- Two posts hold a bearing bridge above a frame, so that a belt idler's shaft is supported at both ends.
- Datum: the frame's top. The bridge's underside must lie 32.5 mm above it.
- Frame and bridge each have a seat 8 mm across and 3 mm deep for each post, 14 mm behind the shaft and 41 mm to its side.
- An M4 screw comes down through the bridge at each seat's centre and threads into the frame.
- A moving belt passes 7.8 mm from the post's axis.
- Belt pull on the upper bearing: about 230 N sideways, 36.5 mm up, shared by both posts.
- 2,000 a year, inside a dry housing.

Height and squareness are what count here, and a lathe gives both: a sawn length of drawn 6061 bar gets a shoulder and spigot at each end.

The shoulders are 32.5 mm apart and set the bridge's height. The spigots are 7.96 mm across and 2.5 mm long, so they locate in the 8 mm seats but never touch bottom.

The bar is 11.1 mm thick, which leaves 2.2 mm to the belt. With a 4.5 mm bore for the screw its section modulus is 131 mm³. Taken as a plain cantilever, 115 N × 36.5 mm = 4.2 N m makes 32 MPa, little for this alloy. The long screw clamps bridge, post and frame together, so the post needs no thread, and both ends are alike.

The model, in build123d:

```python
"""Idler post. Origin on its axis, half way up: 16.25 mm above the frame's top."""

from types import SimpleNamespace as Sizes
from build123d import *

LEAD_IN = 0.5  # chamfer of seats and spigots
SLIP = 0.04
CLEAR = {3: 3.4, 4: 4.5, 5: 5.5, 6: 6.6, 8: 9}
IDLER_SPAN = 33
IDLER_POST = Sizes(d=11.1, height=IDLER_SPAN - 0.5, spigot=8, sink=2.5, play=SLIP, screw=4)


def both_sides(half):
    """Points on the +y side, then their mirror images on the way back."""
    return [*half, *[(x, -y, *rest) for x, y, *rest in reversed(half) if y]]


def outline(points, plane=Plane.XY):
    """A polygon on a plane; a third number rounds that corner."""
    with BuildSketch(plane) as sketch:
        with BuildLine():
            Polyline(*[p[:2] for p in points], close=True)
        make_face()
        for x, y, radius in (p for p in points if len(p) == 3):
            fillet(sketch.vertices().sort_by_distance((x, y, 0))[0], radius)
    return sketch.sketch


def turned(*profile):
    """A solid of revolution about z, from points (radius, z)."""
    with BuildPart() as body:
        revolve(outline(profile, Plane.XZ), Axis.Z)
    return body.part


post = IDLER_POST

spigot, bore, shoulder = (post.spigot - post.play) / 2, CLEAR[post.screw] / 2, post.height / 2
end = shoulder + post.sink
with BuildPart() as body:
    add(turned(*both_sides([(bore, end), (spigot - LEAD_IN, end), (spigot, end - LEAD_IN), (spigot, shoulder), (post.d / 2, shoulder)])))

result = body.part
```
